Hand knob for a yacht's steering brake. Datum: its rear plane; distances run forward.

- It turns a steel stud with a hexagon head, 14 across flats and 8 long. The head slides along the axis inside the knob, anywhere between 1.5 and 28 mm, and must be stopped at 28.
- A plastic bearing holds the knob from behind. Its Ø35 flange lies against the datum. Its sleeve, Ø28.6 outside and slit into fingers, reaches forward to 19.9 mm. The sleeve's bore is Ø24.1, with an inward bead of Ø23.3 from 17.1 to 19.9 mm; the fingers spread as it goes on.
- A Ø98 knob that turns separately lies 3.5 mm behind the datum.
- Room in front: 46 mm.
- Torque 5 N·m, by wet hands.
- Sun, salt spray; as light as practical.
- Yearly need: 300, without casting dies.

The knob is a hollow cap with a boss in the middle. It is turned from 6061-T6 bar, milled inside and anodised all over, for low weight without a die.

The boss is Ø24, to suit the bearing's sleeve, with a groove Ø23.2 from 17 to 20 mm for the bead. Inside it a pocket 14.3 wide drives two flats of the stud's head and lets it slide. The pocket's floor at 28 mm is the stop. It is 18 long, to clear the hexagon's corners, and its own corners have a 4.5 radius. Square ones would leave only 0.1 mm of metal under the groove; the round ones leave 1.9.

The rim is Ø78, so 5 N·m takes 128 N at the hand. Two round-bottomed grooves hold bought O-rings for grip. In front the knob cones in to a flat, 30 mm long in all, with edges rounded to 2.

The hollow is Ø66 and follows the cone, leaving about 2 mm of wall there. It gives the fingers and the milling cutter room round the boss.

CAD program (OpenSCAD, mm):

```openscad
// Brake knob.

$fn = 96;
eps = 0.01;

CHAMFER = 1;
ROUND = 2;  // outside edges
// O-rings, and how far their grooves' centres lie under the rim
CORD = 3.5;
GRIP_GAP = 8.6;
GRIP_SINK = 0.8;
KNOB_D = 78;
KNOB_RIM_L = 20;
KNOB_CONE_L = 10;
KNOB_FLAT_D = 46;
KNOB_BORE = 66;
KNOB_WALL = 2;
KNOB_FLOOR_D = 44;
KNOB_BOSS_D = 24;
// greased, it drives the stud's head by two flats
POCKET_W = 14.3;
POCKET_L = 18;
POCKET_R = 4.5;
SNAP_D = 23.2;
SNAP_Z = 17;
SNAP_W = 3;
KNOB_L = KNOB_RIM_L + KNOB_CONE_L;
KNOB_FLOOR = KNOB_L - KNOB_WALL;

function grip_stations(length) = [(length - GRIP_GAP) / 2, (length + GRIP_GAP) / 2];

// The two round-bottomed grooves in a rim.
module grip_grooves(d, length) {
    for (z = grip_stations(length))
        rotate_extrude()
            translate([d / 2 - GRIP_SINK, z])
                hull() {
                    circle(d = CORD);
                    translate([CORD, 0]) circle(d = CORD);
                }
}

cone_d = KNOB_FLAT_D + 2 * KNOB_CONE_L;
slope = (KNOB_BORE - KNOB_FLOOR_D) / 2;

module body() {
    rotate_extrude()
        intersection() {
            // rounds the outer corners, then the inner one at the foot of the cone;
            // the profile runs past the axis to keep its ends there square
            offset(r = ROUND) offset(delta = -ROUND)
                offset(r = -ROUND) offset(delta = ROUND)
                    polygon([
                        [-2 * ROUND, 0],
                        [KNOB_D / 2, 0],
                        [KNOB_D / 2, KNOB_RIM_L],
                        [cone_d / 2, KNOB_RIM_L],
                        [KNOB_FLAT_D / 2, KNOB_L],
                        [-2 * ROUND, KNOB_L],
                    ]);
            translate([0, -eps]) square([KNOB_D, KNOB_L + 2 * eps]);
        }
}

// hollow round the boss, with the snap groove and the chamfers at the mouth
module hollow() {
    rotate_extrude()
        polygon([
            [KNOB_BOSS_D / 2 - CHAMFER, 0],
            [KNOB_BOSS_D / 2 - CHAMFER, -eps],
            [KNOB_BORE / 2 + CHAMFER, -eps],
            [KNOB_BORE / 2 + CHAMFER, 0],
            [KNOB_BORE / 2, CHAMFER],
            [KNOB_BORE / 2, KNOB_FLOOR - slope],
            [KNOB_FLOOR_D / 2, KNOB_FLOOR],
            [KNOB_BOSS_D / 2, KNOB_FLOOR],
            [KNOB_BOSS_D / 2, SNAP_Z + SNAP_W],
            [SNAP_D / 2, SNAP_Z + SNAP_W],
            [SNAP_D / 2, SNAP_Z],
            [KNOB_BOSS_D / 2, SNAP_Z],
            [KNOB_BOSS_D / 2, CHAMFER],
        ]);
}

module pocket() {
    translate([0, 0, -eps])
        linear_extrude(KNOB_FLOOR + eps)
            offset(r = POCKET_R)
                square([POCKET_L - 2 * POCKET_R, POCKET_W - 2 * POCKET_R], center = true);
}

difference() {
    body();
    grip_grooves(KNOB_D, KNOB_RIM_L);
    hollow();
    pocket();
}
```
